In a small vacuum gripper, this link carries the piston's pull to one jaw.

- Two parallel hardened pins, 2 p6, 4.2 mm between centres
- Pull 3.6 N, with a lighter push on the return; the jaw's pin turns 10.8° each stroke, the piston's about 1°
- Sideways, the space at the piston end is 1.65 mm from the tool's middle plane to a fork cheek; at the jaw end it is 1.6 mm to the arm. A second link works right beyond the middle plane
- The fork's floor is 2 mm from the piston-side pin
- No clips or washers on the pins
- Runs oiled, indoors
- 1,000 a year

A flat link is enough for 3.6 N, so I cut it by laser from hardened spring-steel strip. No later heat treatment can then shift the hole spacing. A laser edge is no bearing, so both eyes are drilled and reamed in a jig to 2.04 H7.

The strip is 1.5 mm thick. That nearly fills the space to the fork and the arm, and these neighbours keep the link on its pins.

The ends are round with R1.7, leaving 0.3 mm to the fork's floor. The wall beside each bore is 0.68 mm. With two walls, the stress is 3.6 / (2 × 0.68 × 1.5) = 1.8 MPa, so wear in the bores decides the life and not strength. The link is the same both ways round and cannot be fitted wrongly.

The part in CadQuery (millimetres):

```python
"""Link."""

import cadquery as cq

RUNNING_BORE = 2.04
LINK_L = 4.2
LINK_T = 1.5
EYE_R = 1.7


def both(x=0, y=0):
    return [(x, y), (-x, -y)]


link = (
    cq.Workplane("XY")
    .slot2D(LINK_L + 2 * EYE_R, 2 * EYE_R)
    .pushPoints(both(LINK_L / 2))
    .circle(RUNNING_BORE / 2)
    .extrude(LINK_T)
)

result = link
```
